Design the plate that holds a screw-drive motor at the end of a slide. The datum is the screw's axis at the motor's front face.

The motor is 28 square, with a pilot 22 across and 2 high and four M2.5 threads on a 23 square. Screws may enter those by 2 at most. The 8 mm lead screw runs through the plate.

The base offers a step 30 wide and 7 long, 22.5 below the axis. Two M3 screws come up through it, 10 each side and 4 from the motor's face, entering by 5.2. A 3 mm dowel stands 1.8 high on the centreline, 3.5 from that face.

The foot alone sets the screw's height. Sideways the screw must find its own place within 0.15 each way before clamping. At the end of travel the nut's screw heads stop against the inner face, 7 from the motor, and the carriage is then 2.5 away from it. Thrust reaches 56 N either way. Dry indoor air; 800 a year.

Height is what this plate must get right, so the pilot's seat and the foot are milled in one clamping. The material is 6061-T6, anodised, 7 thick to fill the step.

The seat is 22.05 across and 2.3 deep, so the motor's face seats before its pilot bottoms. The screw passes through a 10 mm hole. The M2.5 x 6 motor screws have 4 of plate under their heads and so enter the motor by the allowed 2. Their counterbores are 3 deep, which keeps the 2.5 heads out of the carriage's way.

Underneath, a slot 3.3 wide and 2 deep goes over the dowel and gives the 0.15 of float. The two foot threads are full for 5.7. At 56 N the plate tips about its inner edge, 3 from the screws: 56 x 22.5/3 = 420 N, or 210 N each, which is modest for M3.

The plate rises 14.5 above the axis, just over the motor. That leaves only 0.65 of wall above the upper counterbores, and 0.35 at the plate's chamfered edge.

The model, in build123d:

```python
"""Motor plate."""

import math
from build123d import *

WIDTH = 30
AXIS_HEIGHT = 28.5  # lead screw above the base's underside; STEP and MOTOR_PLATE_HEIGHT count from there too
EDGE = 0.3  # edge break and lead-in
M3 = 3
M3_PITCH = 0.5
M3_CORE = 2.5
M25_CLEAR = 2.7
M25_SINK = 4.7
THREAD_SPARE = 0.5  # full thread beyond a screw's tip
TAP_LEAD = 2.5 * M3_PITCH  # a tap of form C goes this much deeper than the full thread
RUN_OUT = 0.8  # a blind hole is drilled this much deeper than it is tapped
DRILL_POINT = 140
SHORT_SCREW = 8
MOTOR_SCREW = 6
STEP = 6
ROW_SPAN = 20  # between the two foot screws
FOOT_SCREW_FROM_END, FOOT_SINK_DEEP = 4, 3.2  # the foot screws: from the motor's face, and their heads' counterbore in the base
DOWEL = 3
PLATE, PLATE_CORNER = 7, 1.5
MOTOR_PLATE_HEIGHT = 43
PLATE_FOOT = STEP - AXIS_HEIGHT  # from the screw's axis
PLATE_FLOAT = 0.15  # each way across the base, so that the lead screw centres the plate
SLOT_WIDTH, SLOT_DEEP, SLOT_REACH = DOWEL + 2 * PLATE_FLOAT, 2, PLATE / 2 + 0.3  # takes the dowel
SCREW_PASSAGE = 10
MOTOR_HOLES, PILOT, PILOT_HIGH = 23, 22, 2  # NEMA 11
MOTOR_THREAD = 2.5  # NEMA 11: depth of the four M2.5 holes, down to the tips of the motor's own tie screws
PILOT_SEAT, PILOT_SEAT_DEEP = PILOT + 0.05, PILOT_HIGH + 0.3
MOTOR_GRIP = MOTOR_SCREW - (MOTOR_THREAD - THREAD_SPARE)  # plate under the motor screws' heads
FOOT_THREAD = SHORT_SCREW - (STEP - FOOT_SINK_DEEP) + THREAD_SPARE  # lengths of full thread in the blind holes


def pair(span):
    return (-span / 2, span / 2)


def grid(across, along, shift=0):
    return [(x, y + shift) for y in pair(along) for x in pair(across)]


MOTOR_SCREWS = grid(MOTOR_HOLES, MOTOR_HOLES)


def point_of(drill):
    return drill / 2 / math.tan(math.radians(DRILL_POINT / 2))


def blind_m3(thread):
    """The room of a blind M3 hole, from z = 0 down: countersink, full thread, the tap's lead, run-out and the drill's point."""
    tapped = thread + TAP_LEAD
    drilled = tapped + RUN_OUT
    with BuildPart(mode=Mode.PRIVATE) as hole:
        with BuildSketch(Plane.XZ):
            Polygon((0, 0), (0, -drilled - point_of(M3_CORE)), (M3_CORE / 2, -drilled), (M3_CORE / 2, -tapped),
                    (M3 / 2, -tapped), (M3 / 2, -EDGE), (M3 / 2 + EDGE, 0), align=None)
        revolve(axis=Axis.Z)
    return hole.part


def facing(at, normal):
    return Location(Plane(origin=at, z_dir=normal))


def end_plate(height):
    """The plate's blank: the screw's axis is z, the outer face lies on z = 0, the foot is at -y."""
    with BuildPart(mode=Mode.PRIVATE) as plate:
        with BuildSketch() as outline:
            with Locations((0, PLATE_FOOT)):
                Rectangle(WIDTH, height - STEP, align=(Align.CENTER, Align.MIN))
            fillet(outline.vertices().group_by(Axis.Y)[-1], PLATE_CORNER)
        extrude(amount=PLATE)
        rims = plate.edges().group_by(Axis.Z)
        chamfer([e for e in rims[0] + rims[-1] if e.center().Y > PLATE_FOOT + EDGE], EDGE)
        with BuildSketch(Plane.XZ.offset(-PLATE_FOOT)):  # dowel slot with a flared mouth
            with Locations((0, PLATE)):
                SlotCenterToCenter(2 * SLOT_REACH, SLOT_WIDTH, rotation=90)
                RegularPolygon(SLOT_WIDTH / 2 + EDGE, 4)
        extrude(amount=-SLOT_DEEP, mode=Mode.SUBTRACT)
        with Locations(*[facing((x, PLATE_FOOT, FOOT_SCREW_FROM_END), (0, -1, 0)) for x in pair(ROW_SPAN)]):
            add(blind_m3(FOOT_THREAD), mode=Mode.SUBTRACT)
    return plate.part


with BuildPart() as plate:
    add(end_plate(MOTOR_PLATE_HEIGHT))
    with Locations(facing((0, 0, 0), (0, 0, -1))):  # NEMA 11 face: pilot 22, four M2.5 on a square of 23
        Hole(PILOT_SEAT / 2, PILOT_SEAT_DEEP)
    chamfer(plate.faces().sort_by(Axis.Z)[0].inner_wires()[0].edges(), EDGE)
    with Locations((0, 0, PLATE)):
        CounterSinkHole(SCREW_PASSAGE / 2, SCREW_PASSAGE / 2 + EDGE, counter_sink_angle=90)
        with Locations(*MOTOR_SCREWS):
            CounterBoreHole(M25_CLEAR / 2, M25_SINK / 2, PLATE - MOTOR_GRIP)

result = plate.part
```
